In a small camera drone, the camera's carrier hangs on four silicone dampers. A fixed piece above them ties them to the shell.

The datum is midway between the shell's two screw posts; y is forward.
- Posts: 3 mm across, at x 12.3 and -12.3, facing down. Screws of 1.4 mm with 2.8 mm heads are driven from below.
- Dampers: necks of 2.6 mm, 0.8 mm long, at x 7.1 and -7.1, y 5.0 and -14.6. Their heads are pulled through and snap behind the edge.
- The floating carrier has an upright wall whose rear face is at y 8.2. It must not touch.
- A flat flex runs forward over the piece and drops through it on the centre line at y 4.2.
- Load: 10 g, or 4 N in a 400 m/s² knock.
- Keep it light; the craft flies.
- Volume: 1,000,000 a year.

All the interfaces lie in one plane, so a flat plate does the job and needs no bends. I stamp it from 0.8 mm aluminium 5052-H32, pierced at one station and blanked at the next, then tumble it so that no burr cuts the silicone.

The body is 19.6 mm wide and 24.8 mm long. Its front edge is at y 7.5, which leaves 0.7 mm to the floating wall. Two ears, 4 mm wide, reach out to the posts and carry 1.6 mm screw holes.

The damper holes are 2.6 mm, the size of the necks. A window of 7 x 18 mm lets the flex through with room to move, and takes out weight where nothing is carried.

Between every hole and the next edge at least 1.2 mm of metal remains. That is one and a half times the thickness, so the webs don't tear or bulge in piercing. Outside corners have a 0.8 mm radius.

The part in FreeCAD (millimetres):

```python
"""Gimbal bracket. Its underside is at z = 0, and the brief's datum is at y = 29.6."""

import FreeCAD as App
import Part
from FreeCAD import Vector

PLATFORM = (9.8, 12.3, 1)
DAMPERS, DAMPER_HOLE = [(x, y) for y in (15, 34.6) for x in (7.1, -7.1)], 2.6
BRACKET_T = 0.8
BRACKET_SCREW = (12.3, 29.6)
GIMBAL_WINDOW = (26.3, 7, 18, 1.5)  # for the flex: y of its middle, width, length, corner
CLEAR_D = 1.6


def both(*spots):
    """Each spot, and its twin on the left side."""
    return [(side * x, *rest) for x, *rest in spots for side in (1, -1)]


BRACKET_OUTLINE = [(PLATFORM[0], PLATFORM[1]), (PLATFORM[0], 27), (14.3, 27.6), (14.3, 31.6), (PLATFORM[0], 32.2), (PLATFORM[0], 37.1)]  # right half


def whole(half):
    """An outline from its right half, anticlockwise."""
    return half + [(-x, y) for x, y in half[::-1]]


def round_corners(plate, radius):
    """The plate with its upright edges rounded."""
    return plate.makeFillet(radius, [e for e in plate.Edges if e.BoundBox.ZLength > BRACKET_T / 2])


points = [Vector(x, y, 0) for x, y in whole(BRACKET_OUTLINE)]
bracket = Part.Face(Part.makePolygon(points + points[:1])).extrude(Vector(0, 0, BRACKET_T))
bracket = round_corners(bracket, BRACKET_T)

middle, width, length, corner = GIMBAL_WINDOW
window = Part.makeBox(width, length, BRACKET_T, Vector(-width / 2, middle - length / 2, 0))
cutters = [round_corners(window, corner)]
for x, y in DAMPERS:
    cutters.append(Part.makeCylinder(DAMPER_HOLE / 2, BRACKET_T, Vector(x, y, 0)))
for x, y in both(BRACKET_SCREW):
    cutters.append(Part.makeCylinder(CLEAR_D / 2, BRACKET_T, Vector(x, y, 0)))

result = bracket.cut(cutters)
Part.show(result)
```
